A rental robot is laid down in vans and bumps over thresholds. Its battery must stay where it is, yet come free in a minute or two once the base has been lowered out of the body.

- Battery: 150 long, 58 wide, 70 high, 1.3 kg, in a soft sleeve that mustn't be cut or crushed.
- It stands on a flat tray. M4 threads lie under the tray on the battery's long centreline, 92 mm to each side of its middle; screws reach them from above.
- A foam pad, 130 × 30 and 6 thick, goes on top of the battery and should be squeezed by 2.
- The tray already holds the battery's long sides.
- One per robot, 1,000 a year.

The tray leaves two directions open: up, and along the battery. A single hat-shaped strap over the length closes both. Two screws release it.

It is 2 mm steel, 30 mm wide to match the pad, laser cut, folded four times and zinc plated. Tumbling rounds the edges next to the battery's sleeve.

The underside of the bridge lies 74 mm above the tray: 70 mm of battery and 6 mm of foam, less the 2 mm squeeze. The foam holds the pack down without the steel touching its top, and takes up differences between packs.

The legs stand 150.8 mm apart inside, 0.4 mm clear at each end, so the battery can't gather speed before it meets one. The feet reach 100 mm from the middle. Their 5.2 mm holes leave the M4 screws room for the tolerance of the folds.

The part in CadQuery (millimetres):

```python
"""Battery strap."""

import cadquery as cq

SIDES = (1, -1)  # the robot's left, then its right
SHEET = 2
CLEAR = {3: 3.4, 4: 4.5, 5: 5.5, 6: 6.2}
BATTERY = (150, 58, 70)
STRAP_SCREW_X = 92
PAD_T = 6
PAD_SQUEEZE = 2


def hat(half, rise, reach, width):
    """A hat bracket of thin sheet along X, with its feet on z = 0."""
    inner, outer = half - SHEET / 2, half + SHEET / 2
    top = rise + SHEET
    return (
        cq.Workplane("XZ")
        .polyline([
            (-reach, 0), (-inner, 0), (-inner, rise), (inner, rise), (inner, 0), (reach, 0),
            (reach, SHEET), (outer, SHEET), (outer, top), (-outer, top), (-outer, SHEET), (-reach, SHEET),
        ])
        .close()
        .extrude(width / 2, both=True)
        # inside of the bends
        .edges("|Y")
        .filter(lambda e: abs(e.Center().x) < reach - 1 and 1 < e.Center().z < top - 1)
        .fillet(SHEET)
        # outside of the bends
        .edges("|Y")
        .filter(lambda e: abs(e.Center().x) < reach - 1 and not 1 < e.Center().z < top - 1)
        .fillet(2 * SHEET)
    )


strap = hat(BATTERY[0] / 2 + SHEET / 2 + 0.4, BATTERY[2] + PAD_T - PAD_SQUEEZE, STRAP_SCREW_X + 8, 30)
screw_holes = (
    cq.Workplane("XY")
    .pushPoints([(s * STRAP_SCREW_X, 0) for s in SIDES])
    .circle((CLEAR[4] + 0.7) / 2)
    .extrude(SHEET)
)

result = strap.cut(screw_holes)
```
